A small camera tilts inside a clear dome, driven by a motor on one side; on the other side it needs a pivot that also lets its leads through. Distances run outward along the tilt axis from the camera's centre. A ball bearing of 8 mm bore, fixed in the camera's cradle, lies from 17 to 22 mm; a cover round the camera has its face at 31 mm, with a 12 mm hole; the fixed arm stands from 32 to 35 mm, with a 10 mm hole; the dome is a sphere of 44 mm inside radius. Two leads of 1.5 and 1.1 mm pass along the axis. A catapult launch loads the pivot with 8 N. The pivot goes in last, from outside, and must not press on the bearing's balls. The need is 150 a year.

Because the pivot goes in from outside, it is a stepped pin with its largest diameter outermost. All the diameters are concentric and can be turned from 6061-T6 bar.

- The journal is 7.97 mm, so it slides into the 8 mm bearing by hand and is set with retaining compound. A press fit would push through the balls. So would a shoulder at 22 mm, level with the bearing's face: if the arm sits 0.1 mm too far in, the flange's screws press the inner ring against the balls. The shoulder behind the journal therefore stands at 22.5 mm, which leaves 0.5 mm free; the compound alone holds the ring.
- The middle is 9.94 mm for the arm's hole, and passes the cover with about 1 mm to spare all round.
- A flange 22 mm across and 2 mm thick lies on the outside of the arm and takes three M2 screws on an 8 mm radius. Its rim lies 38.6 mm from the camera's centre, well inside the dome.
- The bore is 5 mm and flares at the outer end, so that the leads do not chafe on an edge.

At 8 N strength is no concern, which is why so much of the pin can be hollow.

The part in CadQuery (millimetres):

```python
"""Trunnion."""

import math
import cadquery as cq

YOKE_IN = 32
YOKE_T = 3
CRADLE_LEFT = 22
TRUNNION_SCREW_R = 8
TRUNNION_ANGLES, TRUNNION_D, TILT_BEARING = (60, 180, 300), 10, (8, 16, 5)  # 688
JOURNAL_R = (TILT_BEARING[0] - 0.03) / 2  # the trunnion slides into its bearing by hand, and is set with retaining compound
SHOULDER = CRADLE_LEFT + 0.5  # clear of the bearing, so that the flange's screws don't press on its balls


def polar(radius, angle):
    return radius * math.cos(math.radians(angle)), radius * math.sin(math.radians(angle))


def turned(profile):
    """A piece revolved about z from its half section of (radius, z)."""
    return cq.Workplane("XZ").polyline(profile).close().revolve(360, (0, 0, 0), (0, 1, 0))


TRUNNION_PROFILE = [(2.5, CRADLE_LEFT - 5), (3.7, CRADLE_LEFT - 5), (JOURNAL_R, CRADLE_LEFT - 4.7), (JOURNAL_R, SHOULDER), (TRUNNION_D / 2 - 0.03, SHOULDER),
                    (TRUNNION_D / 2 - 0.03, YOKE_IN + YOKE_T), (11, YOKE_IN + YOKE_T), (11, YOKE_IN + YOKE_T + 2), (3.5, YOKE_IN + YOKE_T + 2), (2.5, YOKE_IN + YOKE_T + 1)]

screw_holes = (
    cq.Workplane("XY", origin=(0, 0, YOKE_IN + YOKE_T))
    .pushPoints([polar(TRUNNION_SCREW_R, a) for a in TRUNNION_ANGLES])
    .circle(1.1)
    .extrude(2)
)
trunnion = turned(TRUNNION_PROFILE).cut(screw_holes)

result = trunnion
```
